This part closes a portable dry bath from below and carries its fan and feet.

In mm from the fan's axis, y rearward, z up from the housing's downward-facing ledge.

- Rebate below the ledge: 2 deep, y -98.8 to 59.3. Half width 53.8 from y -40 to 25, curving to 46.1 in front and 51.5 behind; corners R4.8. The ledge is 1.3 wide.
- Front fixing: M3 inserts at (±40, -91.5), z 0.
- Rear fixing: M3 screws through the wall at x ±17, z 7. Its inner face is at y 58, leaning 1.2° forward, free from x 9 to 24.5.
- Fan: 60 square, bore 57, hub 29, 4.8 screws on a 50 square, drawing from below. Openings stay under 4, against fingers.
- Feet: 20 across, M4 screws, at (±34, -80) and (±40, 38). One may briefly take 13 N.
- Wet benches, 70% ethanol.
- 3,000 a year; tooling repaid within three years.

The part must close the housing, let the fan breathe and take the feet's load. Laser-cut 1 mm galvanised steel does this without a mould, and the zinc suits a wet bench.

The outline leaves about 0.4 mm in the rebate and laps the ledge by 0.9 mm, so the feet load the housing and not the screws. Each foot is within 15 mm of the ledge. A 20 mm strip, less the 5.4 mm hole for a clinch nut, sees 13 N x 15 mm / (14.6 x 1² / 6 mm³) = 80 MPa, below the steel's yield.

Two 12 mm tabs, bent up 91.2° to lie flat on the leaning rear wall, have 4.2 mm holes for M3 clinch nuts. The edge is notched there, because the tabs stand inside the ledge. 

Three rings of 3.9 mm slots, crossed by four 2 mm spokes, open about 1,480 mm² of the fan's 1,890 mm² annulus. The centre stays solid under the hub, where no air passes.

The model, in build123d:

```python
"""Base plate. Its underside is z = 0, and its top, at z = 1, meets the housing's ledge. RIM_Z and BASE_Z are heights above the bench."""

import math
from functools import cache
from build123d import *

HALF_W = 55
FRONT = -100
BACK = 60.5
RIM_Z = 14
NOSE, TAIL, WAIST = 47, 52.5, (-40, 25)  # half widths at the ends; the sides are straight along the waist
WALL = 2.5
DRAFT = 1.2
CORNER_R = 6
FEET = [(side * x, y) for side in (-1, 1) for x, y in ((34, -80), (40, 38))]
BASE_Z = 15
BASE_T = 1
BASE_INSET = 1.6
CLINCH_HOLE = 5.4
GRILLE_RINGS, GRILLE_SLOT, GRILLE_PITCH, SPOKE_W = 3, 3.9, 5.1, 2  # slots under 4 keep fingers from the fan
TAB_X, TAB_W, TAB_L, TAB_HOLE, BEND_R, RELIEF = 17, 12, 12, 4.2, 1, 1.5  # two tabs, screwed to the rear wall
BASE_SCREWS = [(-40, -91.5), (40, -91.5)]
FAN_PITCH = 50
FAN_BORE = 57


def tan(degrees):
    return math.tan(math.radians(degrees))


def lean(z):
    """How far the housing's walls have leaned in at a height."""
    return (z - RIM_Z) * tan(DRAFT)


BEND = Axis((0, BACK - WALL - lean(BASE_Z + BASE_T + BEND_R) - BASE_T - BEND_R, BASE_T + BEND_R), (1, 0, 0))
TABS = [Pos(BEND.position) * Rot(90 + DRAFT, 0, 0) * Pos(x, TAB_L / 2, -BASE_T - BEND_R) for x in (-TAB_X, TAB_X)]  # on the base plate
FAN_SCREWS = [(x * FAN_PITCH / 2, y * FAN_PITCH / 2) for x in (-1, 1) for y in (-1, 1)]


@cache
def plan(inset):
    """The housing's outline at its lower rim."""
    with BuildSketch() as outline:
        with BuildLine():
            Line((HALF_W, WAIST[0]), (HALF_W, WAIST[1]))
            TangentArc((HALF_W, WAIST[0]), (NOSE, FRONT), tangent=(0, -1))
            TangentArc((HALF_W, WAIST[1]), (TAIL, BACK), tangent=(0, 1))
            mirror(about=Plane.YZ)
            Line((-NOSE, FRONT), (NOSE, FRONT))
            Line((-TAIL, BACK), (TAIL, BACK))
        make_face()
        rows = outline.vertices().group_by(Axis.Y)
        fillet(rows[0] + rows[-1], CORNER_R)
        if inset:
            offset(amount=-inset)
    return outline.sketch


def base_floor():
    """The flat part of the base plate."""
    outline = plan(BASE_INSET)
    with BuildSketch() as inlet:
        for k in range(GRILLE_RINGS):
            Circle(FAN_BORE / 2 - k * GRILLE_PITCH)
            Circle(FAN_BORE / 2 - k * GRILLE_PITCH - GRILLE_SLOT, mode=Mode.SUBTRACT)
        with PolarLocations(FAN_BORE / 2, 4, 45):
            Rectangle(FAN_BORE, SPOKE_W, mode=Mode.SUBTRACT)
        fillet(inlet.vertices(), 0.8)
    with BuildSketch() as floor:
        add(outline)
        for places, d in ((BASE_SCREWS, 3.6), (FEET, CLINCH_HOLE), (FAN_SCREWS, 5.2)):
            with Locations(*places):
                Circle(d / 2, mode=Mode.SUBTRACT)
        add(inlet.sketch, mode=Mode.SUBTRACT)
        with Locations((-TAB_X, BEND.position.Y), (TAB_X, BEND.position.Y)):
            Rectangle(TAB_W + 2 * RELIEF, TAB_L, align=(Align.CENTER, Align.MIN), mode=Mode.SUBTRACT)
            with GridLocations(TAB_W + RELIEF, 0, 2, 1):
                SlotOverall(2 * RELIEF, RELIEF, rotation=90, mode=Mode.SUBTRACT)
    return floor.sketch


def base_tab():
    with BuildSketch() as tab:
        Rectangle(TAB_W, TAB_L)
        fillet(tab.vertices().group_by(Axis.Y)[-1], 2)
        Circle(TAB_HOLE / 2, mode=Mode.SUBTRACT)
    return tab.sketch


floor, tab = base_floor(), base_tab()
with BuildPart() as base:
    with BuildSketch():
        add(floor)
    with BuildSketch(*TABS):
        add(tab)
    extrude(amount=BASE_T)
    with BuildSketch(Plane.XZ.offset(-BEND.position.Y)):
        with Locations((-TAB_X, BASE_T / 2), (TAB_X, BASE_T / 2)):
            Rectangle(TAB_W, BASE_T)
    revolve(axis=BEND, revolution_arc=90 + DRAFT)

result = base.part
```
